Behind the piston of an air cylinder we need a plug that enters the end cap and traps the air there, to slow the last 20 mm or so of the stroke. The same piece passes the piston bolt's force on to the piston.

Datum is the piston's rear face. The piston has a 15 mm bore, and the rod's end lies 9.7 mm inside it. The bolt is M10 x 40 with a head 16 mm across and 10 mm high; it pulls 17.5 kN and needs at least 15 mm of thread in the rod.

At the end of the stroke, the cap's cavity is 24.8 mm across down to 25 mm from the datum, then narrows to about 23 mm. Its polyurethane lip seals on a 24 mm diameter, 3.1 mm from the datum, and is 23.2 mm when free. It must not be nicked at 800 mm/s. Make 50,000 a year.

The lip needs a smooth 24 mm diameter that runs true in a bore only 0.4 mm larger all round. A turned piece in 6061-T6 with its own pilot gives that.

It is 24 mm long, which leaves 1 mm before the cavity narrows. The last 2.5 mm taper to 22 mm, smaller than the free lip, so the nose opens the lip gently. The full diameter seals for 21.5 - 3.1 = 18.4 mm of stroke.

A 14.97 mm pilot, 6 mm long, centres it in the piston. It stops 3.7 mm short of the rod, so the clamping force goes through the faces and not into the rod's end.

The bolt head sinks into a recess 17 mm across and 10.5 mm deep and doesn't touch the cap. Its seat lies 13.5 mm from the piston, which leaves 16.8 mm of bolt in the rod. Pressure under the head is 17.5 kN / 114 mm² = 153 MPa.

CAD program (build123d, mm):

```python
"""Rear cushion sleeve."""

from build123d import *

BREAK = 0.5
STUB_D = 15
STUB_PLAY = 0.03
SLEEVE_D, SLEEVE_L, SLEEVE_NOSE_D, SLEEVE_NOSE_L = 24, 24, 22, 2.5
PILOT_L = 6
BOLT_HOLE_D, BOLT_SEAT_D, BOLT_SEAT_L = 10.5, 17, 10.5


def half_section(points):
    """The half section (radius, z) of a round piece."""
    with BuildSketch(Plane.XZ) as section:
        Polygon(*points, align=None)
    return section.sketch


def sleeve_outside():
    """A cushion sleeve from its seat on the piston, z = 0, to its tapered nose."""
    return [(SLEEVE_D / 2, 0), (SLEEVE_D / 2, SLEEVE_L - SLEEVE_NOSE_L), (SLEEVE_NOSE_D / 2, SLEEVE_L)]


pilot_r, seat_z = (STUB_D - STUB_PLAY) / 2, SLEEVE_L - BOLT_SEAT_L
inside = [(BOLT_SEAT_D / 2, SLEEVE_L), (BOLT_SEAT_D / 2, seat_z), (BOLT_HOLE_D / 2, seat_z), (BOLT_HOLE_D / 2, -PILOT_L)]
pilot = [(pilot_r - BREAK, -PILOT_L), (pilot_r, BREAK - PILOT_L), (pilot_r, 0)]
with BuildPart() as sleeve:
    revolve(half_section([*sleeve_outside(), *inside, *pilot]), Axis.Z)

result = sleeve.part
```
